The support joins a pipette's removable head to its handle and carries the volume counter.

- Datum: plunger axis and the support's lower end; x toward the ejector, y toward the back, heights in mm.
- Head: a 12.66 spigot, 15.6 long, swivels inside. Its flange pushes up on the lower end with 80 N. An M16 x 1 nut stops at 7.6.
- Calibration holder: M12 x 0.75, engaged from 27.3 to 34.8, loaded 45 N down. A pin from the back, at 20.2, swings it 2.5 a step.
- Spindle: 7 mm hexagon, must stop at 39.6. A 6 mm collar passes on down.
- Drums: 10.62 bore, from 41.9 to 57.8.
- Counter frame: rests at 63.6, screw holes at x 9.3, y ±6.3; passes 80 N up, 50 N down.
- Pinion axle 1.5, x 9.8, from 40.6 up; the lower pinion stands at 46.7. Push bar 3, x 15.2; its foot stops at 15.1.
- Handle: at 3.6 the bore has radius 11.7 away from the ejector, flanks that lean in 11° toward it, and a crown of radius 38.5 at x 18 with corners of 4. It narrows 0.6° a side; screws from the back at 11.6 and 38.8.
- 20,000 yearly.

Head, holder, spindle and drums must share one axis, so one part carries them all. It is moulded in PBT with 30% glass, for stiffness. The 12.70 mm pilot and the holder's thread are then machined in one jig, which a drafted moulding couldn't match. The pilot's 0.04 mm of play over 15.6 mm lets the head tilt by only 0.15°.

The push on the tips climbs through two 5 mm posts and a curved wall to the frame. The push runs on the axis, with the posts 9.3 mm to one side and the wall 10.2 mm to the other, so the wall takes 80 × 9.3 / 19.5 = 38 N. That is 38 / 6.6 = 5.8 MPa at its thin top. The posts, even without their webs, see 42 / 24 = 1.8 MPa at their drilled tops. PBT with 30% glass bears over 100 MPa.

The drums' tube is drafted, so four straight lands on it carry the drums at 10.5 mm. Inside, the bore narrows from 8.3 to 6.5 mm at 39.6 mm: the spindle stops there and the collar passes.

Two plates centre the part in the handle by ribs that crush 0.05 mm. Lugs on the back take the handle's screws, which carry the downward loads. A slot 5 mm wide and 2.4 mm high gives the calibration pin room to swing.

The part in CadQuery (millimetres):

```python
"""Support. Takes the head below and the holder inside, and carries the counter on its deck. Two screws and the plates' crush ribs fix it in the handle.

The heights listed first, such as deck_z, count from the pipette tips' ends; taking off support_z, 145.42, brings them to the part's origin at its lower end.
"""

from math import cos, radians, sin, tan
import cadquery as cq

DRAFT = 0.6
GATE_ROOM = 0.5  # added to the play where a gate's vestige passes another piece
lead = 0.5
turns = 25
turns_under = 1
stroke = 15
eject_gap = 1
washer_t = 0.5
screw_len = 9.5
screw_pilot = 1.9
adapter_top = 161
union_z = 141
union_h = 12
union_lip = 1.5
union_thread = 16
swivel_t = 2
ring_gland = 0.92
swivel_z = union_z + union_lip + ring_gland
pilot_d = 12.7
collar_z = 142
collar_h = 9.5
handle_z = 149
handle_r = 13.2
front_arc = 130
cheek_r = 13.3
handle_back = 19.5
handle_lean, handle_corner, handle_crown, handle_wall = 11, 5.5, 40, 1.5
plate_play = 0.12
crush_ribs = [(-7.5, 9), (5.5, 11), (18, 4.5)]
crush_r = 0.5
crush = 0.05
handle_screws = (157, 184.2)
sunk_len = 6
lug_d = 5
port_z = 165.6
port_slot = (5, 2.4)
stop_collar_d = 6
stop_collar_h = 4
spindle_z = 198
spindle_hex = 7
disc_z = spindle_z - stop_collar_h - stroke - washer_t
holder_z = 163.5
holder_thread = 12
holder_thread_len = 9
holder_rim = 1.2
holder_pitch = 0.75
holder_h = disc_z + washer_t + holder_rim - holder_z
support_thread_z = holder_z + holder_h - holder_thread_len + 2 * holder_pitch
support_z = swivel_z + swivel_t
union_thread_len = union_z + union_h - support_z
pilot_depth, lower_plate_x = adapter_top + 0.6 - support_z, 7
deck_z, deck_t, journal_d, journal_top, lands, land_r = 176.5, 2, 10.5, 203, 4, 0.4
holder_room, support_tap_z = 182.6, 181.4
frame_z = 209
frame_t = 2.5
frame_screws, post_d, web_len, web_t, web_angle = [(9.3, 6.3), (9.3, -6.3)], 5, 10, 2, 25
drum_z = 187.3
drum_pitch = 6.2
drum_d = 15
module = 0.7
drum_teeth = 20
pinion_teeth = 8
drum_root = 6.2
pinion_drop = 1.35
pinion_hub = 3.4
thrust_d, thrust_h = 2.6, 0.9  # a pinion stands on a narrow nose, inside the circle on which its gate runs
axle_d = 1.5
axle_play = 0.06
axle_len = 24
axle_z = 186
axle_x = module * (drum_teeth + pinion_teeth) / 2
pushbar_x = 15.2
pushbar_d = 3
foot_h = 8
foot_z = collar_z + collar_h + eject_gap


def lean(height):
    """What the draft adds to a diameter over this height."""
    return 2 * height * tan(radians(DRAFT))


def revolved(*corners):
    """Revolves an outline of (diameter, height) corners about Z."""
    outline = cq.Workplane("XZ").polyline([(d / 2, z) for d, z in corners]).close()
    return outline.revolve(360, (0, 0, 0), (0, 1, 0))


def at_height(z, x=0, y=0):
    return cq.Workplane("XY", origin=(x, y, z))


def polar(r, angle):
    return cq.Vector(r * cos(radians(angle)), r * sin(radians(angle)), 0)


cheek_centre = polar(cheek_r - handle_r, -front_arc / 2)  # of the cheek on the +Y side
crown_centre = cq.Vector(handle_back - handle_crown, 0, 0)


def grip_wedge(inset=0.0):
    """Round away from the ejector, with flanks that lean in toward it."""
    front, cheek = handle_r - inset, cheek_r - inset
    cheek_start, cheek_end = 180 - front_arc / 2, 90 - handle_lean
    joint = polar(front, cheek_start)
    middle = cheek_centre + polar(cheek, (cheek_start + cheek_end) / 2)
    shoulder = cheek_centre + polar(cheek, cheek_end)
    tip = shoulder + polar(2 * handle_r, -handle_lean)
    return (
        cq.Workplane("XY")
        .moveTo(tip.x, tip.y)
        .lineTo(shoulder.x, shoulder.y)
        .threePointArc((middle.x, middle.y), (joint.x, joint.y))
        .threePointArc((-front, 0), (joint.x, -joint.y))
        .threePointArc((middle.x, -middle.y), (shoulder.x, -shoulder.y))
        .lineTo(tip.x, -tip.y)
        .close()
        .val()
    )


def grip_section(inset):
    """The handle's section at its lower end."""
    return (
        cq.Sketch()
        .face(grip_wedge(inset))
        .push([cq.Location(crown_centre, cq.Vector(0, 0, 1), 180)])
        .circle(handle_crown - inset, mode="i")
        .reset()
        .vertices(">X")
        .fillet(handle_corner - inset)
        .reset()
    )


def bore_inset(z, play):
    return handle_wall + lean(z - handle_z) / 2 + play


def bore_section(z, play):
    """What fits the handle's bore at this height."""
    return grip_section(bore_inset(z, play))


def bore_r(z):
    return handle_r - handle_wall - lean(z - handle_z) / 2


def crush_middles(inset):
    """The crush ribs' places on the round end, the flanks and the crown of a section."""
    front, flank, crown = [cq.Vector(x, y, 0) for x, y in crush_ribs]
    outward = polar(1, 90 - handle_lean)
    middles = [
        front.normalized() * (handle_r - inset),
        flank + outward * (cheek_r - inset - (flank - cheek_centre).dot(outward)),
        crown_centre + (crown - crown_centre).normalized() * (handle_crown - inset),
    ]
    return [(p.x, side * p.y) for p in middles for side in (-1, 1)]


def plate(z, base):
    """A plate of the support, with its top at this height; crush ribs round its edge centre it in the bore."""
    ribs = at_height(base).pushPoints(crush_middles(bore_inset(z, crush_r - crush))).circle(crush_r).extrude(deck_t)
    return at_height(base).placeSketch(bore_section(z, plate_play)).extrude(deck_t).union(ribs)


machined = True

deck, floor, top = deck_z - support_z, deck_z + deck_t - support_z, frame_z - support_z
table, journal, stop = drum_z - 0.04 - support_z, journal_top - support_z, spindle_z - (turns + turns_under) * lead - support_z
thread_at, room, nose = support_thread_z - support_z, holder_room - support_z, table + drum_pitch - pinion_drop - thrust_h
bore, core, ledge = spindle_hex + 1.3, holder_thread - holder_pitch, stop_collar_d + 0.5

# lugs that lie on the handle's wall
lugs = cq.Compound.makeCompound([
    cq.Solid.makeCone(lug_d / 2 + 0.1, lug_d / 2, handle_r / 2, cq.Vector(0, holder_thread / 2, z - support_z), cq.Vector(0, 1, 0))
    for z in handle_screws
])
support = cq.Workplane(obj=lugs).intersect(at_height(0).placeSketch(bore_section(support_z, 0)).extrude(top, taper=DRAFT))
support = support.union(revolved(
    (0, 0), (union_thread, 0), (union_thread, union_thread_len), (union_thread + lean(deck - union_thread_len), deck), (drum_d + 0.4, deck), (drum_d + 0.4, floor),
    (drum_d + 0.4 - lean(table - floor), table), (journal_d - 0.1, table), (journal_d - 0.1 - lean(journal - table), journal), (0, journal)))

# the drums run on lands that have no draft
support = support.union(at_height(table).polarArray(journal_d / 2 - land_r, 0, 360, lands).circle(land_r).extrude(journal - table))
support = support.union(plate(deck_z + deck_t, deck))

# the lower plate, in the handle's mouth
mouth = cq.Workplane("XY").box(50, 50, 200).translate((lower_plate_x - 25, 0, 0))
support = support.union(plate(union_z + union_h + deck_t, union_thread_len).intersect(mouth))

# flat on the plates for the gate
support = support.cut(cq.Workplane("XZ", origin=(0, GATE_ROOM - bore_r(deck_z), 0)).rect(100, 200).extrude(10))

# the ejector's foot stops under this rib
rib_x0, rib_x1 = holder_thread / 2, pushbar_x - 1.9
support = support.union(at_height(deck, (rib_x0 + rib_x1) / 2).rect(rib_x1 - rib_x0, 1.6).extrude(foot_z + foot_h - deck_z, taper=DRAFT))

# two screw posts and a curved wall carry the frame
support = support.union(at_height(floor).pushPoints(frame_screws).circle(post_d / 2).extrude(top - floor, taper=DRAFT))
wall_r, wall_t, wall_h = handle_r - 2.85, 1.7, top - floor
wall_foot, wall_head = wall_t / 2, (wall_t - lean(wall_h)) / 2
wall_plane = cq.Plane(polar(wall_r, 165) + cq.Vector(0, 0, floor), polar(1, 165), polar(1, 75))
wall = (
    cq.Workplane(wall_plane)
    .polyline([(-wall_foot, 0), (wall_foot, 0), (wall_head, wall_h), (-wall_head, wall_h)])
    .close()
    .revolve(30, (-wall_r, 0, 0), (-wall_r, 1, 0))
)
wall_end = (
    cq.Workplane(wall_plane)
    .polyline([(-wall_foot, 0), (0, 0), (0, wall_h), (-wall_head, wall_h)])
    .close()
    .revolve(180, (0, 0, 0), (0, 1, 0))
)
support = support.union(wall.union(wall_end).union(wall_end.mirror("XZ")))

# webs brace the posts against the spindle's thrust
for x, y in frame_screws:
    web = at_height(floor, x, y).slot2D(web_len + web_t, web_t, web_angle if y < 0 else -web_angle)
    support = support.union(web.extrude(top - floor, taper=DRAFT))

support = support.union(at_height(floor, axle_x).circle(pinion_hub / 2 + 0.2).extrude(nose - floor, taper=DRAFT))
support = support.union(cq.Workplane(obj=cq.Solid.makeCone(pinion_hub / 2, thrust_d / 2, thrust_h, cq.Vector(axle_x, 0, nose))))
support = support.union(at_height(floor, (drum_root + axle_x) / 2).rect(axle_x - drum_root, 2).extrude(table - floor - 0.5, taper=DRAFT))

support = support.cut(revolved(
    (0, 0), (holder_thread + lean(thread_at), 0), (holder_thread, thread_at), (core - 0.1, thread_at), (core - 0.4, room), (ledge, room + 0.3 * (core - ledge)),
    (ledge, stop - 0.3), (ledge + 0.4, stop), (bore, stop), (bore + lean(journal - stop), journal), (0, journal)))
if machined:
    support = support.cut(revolved(
        (0, 0), (pilot_d, 0), (pilot_d, pilot_depth), (holder_thread, pilot_depth), (holder_thread, support_tap_z - support_z), (core, support_tap_z - support_z),
        (core, room), (0, room + 0.3 * core)))

support = support.cut(
    cq.Workplane("XZ", origin=(0, handle_r, 0))
    .pushPoints([(0, z - support_z) for z in handle_screws])
    .circle(screw_pilot / 2)
    .extrude(sunk_len + 1.15)
)

# the calibration port
support = support.cut(cq.Workplane("ZX", origin=(0, holder_thread / 2 - 1, port_z - support_z)).slot2D(*port_slot, 90).extrude(4, taper=-5))

support = support.cut(at_height(top).pushPoints(frame_screws).circle(screw_pilot / 2).extrude(-(screw_len - frame_t + 1)))
for x, y in frame_screws:
    support = support.cut(cq.Workplane(obj=cq.Solid.makeCone(1.3, 1.05, top - deck - screw_len, cq.Vector(x, y, deck))))
support = support.cut(at_height(axle_z - support_z, axle_x).circle(axle_d / 2 + axle_play).extrude(axle_len))
support = support.cut(at_height(0, pushbar_x).circle(pushbar_d / 2 + 0.15).extrude(100, both=True))

result = support
```
